Two of these terminals end the row of AA cells in a toy, one at plus and one at minus, and pass the current on to a soldered lead; that makes 400,000 a year. Take the cell's axis as datum: the terminal stands against the bay's end wall, under a plastic roof that begins 7.4 mm above the axis and is 1.8 mm thick, with a slot of 3.9 × 1 mm through it at the wall. At plus it meets a pip 5.5 mm across, between two ribs 6.5 mm apart that must stand 0.6 mm proud of it; at minus a spring 5.5 mm across is soldered on. Cells press with about 4 N and a fuse holds 1.5 A. It must stay put when cells are changed and must not rust.

I use one shape for both poles, stamped from 0.3 mm steel strip; 400,000 a year pay for a progressive tool. Steel is cheap and stiff enough for a plate backed by a wall. Nickel plating stops rust and takes solder for spring and lead.

The plate is 5.5 mm wide, as wide as pip and spring, and leaves 0.5 mm on each side between the ribs. It reaches from 7.1 mm below the cell's axis up to the roof, so it covers the whole contact area.

At the top it narrows to a lug 3.5 mm wide. The lug passes the slot with 0.2 mm a side, and the plate's shoulders stop under the roof. Above, it is folded down over a 0.3 mm inner radius and lies 3.5 mm along the roof. Shoulders and fold clamp the plastic between them, so no screw or glue is needed. The lead is soldered to the lug outside the bay, while the lug still stands upright, and the lug is folded once it has cooled. Soldered flat on the roof, it would soften the ABS under it, which gives way at about 100 °C, and slacken the clamp.

CAD program (CadQuery, mm):

```python
"""End contact."""

import math
import cadquery as cq

wall = 1.8
bay_width = 55.4
bay_draft = 1
door_z = 5.3
roof_z = 22.7
roof_top = roof_z + wall
strip = 0.3
plate_width = 5.5
plate_bar = (8.2, 10.5)
lug_width = 3.5
lug_length = 3.5
contact_y = bay_width / 2 - (roof_z - door_z) * math.tan(math.radians(bay_draft)) - strip


def contact_outline(top):
    """A plate (x, z) with a lug on it; z = 0 is the top of the bay's roof."""
    half, lug, low = plate_width / 2, lug_width / 2, plate_bar[0] - roof_top
    return [(-half, low), (-half, -wall), (-lug, -wall), (-lug, top), (lug, top), (lug, -wall), (half, -wall), (half, low)]


plate = (
    cq.Workplane("XZ", origin=(0, contact_y, 0))
    .polyline(contact_outline(-strip))
    .close()
    .extrude(-strip)
)

bend = math.sqrt(0.5)
lug = (
    cq.Workplane("YZ", origin=(0, contact_y - strip, 0))
    .moveTo(strip, -strip)
    .lineTo(2 * strip, -strip)
    .threePointArc((2 * strip * bend, 2 * strip * bend - strip), (0, strip))
    .lineTo(-lug_length, strip)
    .lineTo(-lug_length, 0)
    .lineTo(0, 0)
    .threePointArc((strip * bend, strip * bend - strip), (strip, -strip))
    .close()
    .extrude(lug_width / 2, both=True)
)

result = plate.union(lug)
```
